In a hand-cranked sausage stuffer, a small pinion turns this gear, which turns the shaft that drives the rack. Lengths are from the gear's inner face, along the shaft.

- Pinion: 13 teeth, module 1.5, 20 degrees, profile shift +0.3, lying from -1 to 15 mm. The axes are 42 mm apart.
- Reduction wanted: about 3.3 to 1.
- Shaft: 31.94 mm across where the gear sits.
- A 5 x 40 mm spring pin goes across gear and shaft, 21 mm from the datum. It is rated 17.5 kN in double shear.
- Worst torque: 126 N m, from a 200 N push on the crank.
- A bush ends the free space at 30 mm.
- Greased, inside a cover, but damp.
- 2,000 a year.

Axes 42 mm apart with module 1.5 make 56 teeth in all, so this gear has 43 and the ratio is 3.31. The pinion's profile is shifted out by 0.3, and I shift this one in by the same amount, which keeps the 42 mm.

At 126 N m the teeth carry 3.9 kN, or roughly 500 MPa at the root over 14 mm of width. I use 16MnCr5, turned, hobbed and case hardened, with the 32 mm bore ground afterwards. The pinion overlaps the 14 mm rim by 1 mm at each side, so small end movements don't shorten the contact.

The pin can't go through the teeth, so a 44 mm hub carries it beside them. It ends at 28.5 mm, 1.5 mm short of the bush. Each of the pin's two sheared sections takes 126 N m / 32 mm = 3.9 kN, against 8.8 kN rated. Zinc plating is enough against damp under the cover.

The part in FreeCAD (millimetres):

```python
"""Large gear."""

from math import acos, cos, pi, radians, sin, tan

import FreeCAD as App
import Part
from FreeCAD import Vector

PRESSURE_ANGLE, SHIFT, BACKLASH = 20, 0.3, 0.1
GEAR_M = 1.5
GEAR_TEETH = 43
ROOT_R = 0.8
FAST_BORE = 32
GEAR_X, GEAR_W, GEAR_HUB_D, GEAR_L = 42, 14, 44, 28.5
GEAR_PIN_X = 63
GEAR_PIN_D = 5

ORIGIN, Z_AXIS = Vector(0, 0, 0), Vector(0, 0, 1)


def turned(outline):
    """A round body about z, from the (diameter, z) corners of its outside."""
    points = [(0, outline[0][1]), *[(d / 2, z) for d, z in outline], (0, outline[-1][1])]
    profile = Part.makePolygon([Vector(x, 0, z) for x, z in points + points[:1]])
    return Part.Face(profile).revolve(ORIGIN, Z_AXIS, 360)


def tip_d(module, teeth, shift):
    return module * (teeth + 2 + 2 * shift)


def tooth_gaps(module, teeth, shift, width):
    """The gaps of an involute wheel that has a tooth on +x."""
    alpha, pitch = radians(PRESSURE_ANGLE), module * teeth / 2
    base, root, tip = pitch * cos(alpha), pitch + module * (shift - 1.25), pitch + module * (shift + 1.1)
    half_gap = (module * (pi / 2 - 2 * shift * tan(alpha)) + BACKLASH) / (2 * pitch)

    def flank(r):
        roll = acos(min(base / r, 1))
        angle = half_gap + tan(roll) - roll - tan(alpha) + alpha
        return Vector(r * cos(angle), r * sin(angle), 0)

    start = max(base, root + 0.3 * module)
    side = [flank(start + (tip - start) * (k / 5) ** 1.5) for k in range(6)]
    other_side = [Vector(p.x, -p.y, 0) for p in reversed(side)]
    root_y = side[0].y - 0.2 * module

    curve, other_curve = Part.BSplineCurve(), Part.BSplineCurve()
    curve.interpolate(side)
    other_curve.interpolate(other_side)
    bottom = Part.makePolygon([other_side[-1], Vector(root, -root_y, 0), Vector(root, root_y, 0), side[0]])
    top = Part.makePolygon([side[-1], Vector(tip, 0, 0), other_side[0]])
    outline = Part.Wire([*bottom.Edges, curve.toShape(), *top.Edges, other_curve.toShape()])
    gap = Part.Face(outline).extrude(Vector(0, 0, width))
    return [gap.rotated(ORIGIN, Z_AXIS, (180 + 360 * i) / teeth) for i in range(teeth)]


def gear_outline():
    outer = tip_d(GEAR_M, GEAR_TEETH, -SHIFT)
    return [(outer - 1, 0), (outer, 0.5), (outer, GEAR_W - 0.5), (outer - 1, GEAR_W), (GEAR_HUB_D, GEAR_W),
            (GEAR_HUB_D, GEAR_L - 1), (GEAR_HUB_D - 2, GEAR_L)]


hub_r = GEAR_HUB_D / 2
# The seam of the round body lies in a tooth gap, so that every tooth tip is whole.
gear = turned(gear_outline()).rotated(ORIGIN, Z_AXIS, 180 / GEAR_TEETH)
hub_root = [
    e for e in gear.Edges
    if e.BoundBox.ZMin > GEAR_W - 0.1 and e.BoundBox.ZMax < GEAR_W + 0.1 and e.BoundBox.XMax < hub_r + 1
]
gear = gear.makeFillet(ROOT_R, hub_root)

bore = Part.makeCylinder(FAST_BORE / 2, GEAR_L + 2, Vector(0, 0, -1))
pin_hole = Part.makeCylinder(
    GEAR_PIN_D / 2, 2 * GEAR_HUB_D, Vector(-GEAR_HUB_D, 0, GEAR_PIN_X - GEAR_X), Vector(1, 0, 0)
)

gear = gear.cut(bore)
gear = gear.cut(tooth_gaps(GEAR_M, GEAR_TEETH, -SHIFT, GEAR_W))
gear = gear.cut(pin_hole)

result = gear
Part.show(result)
```
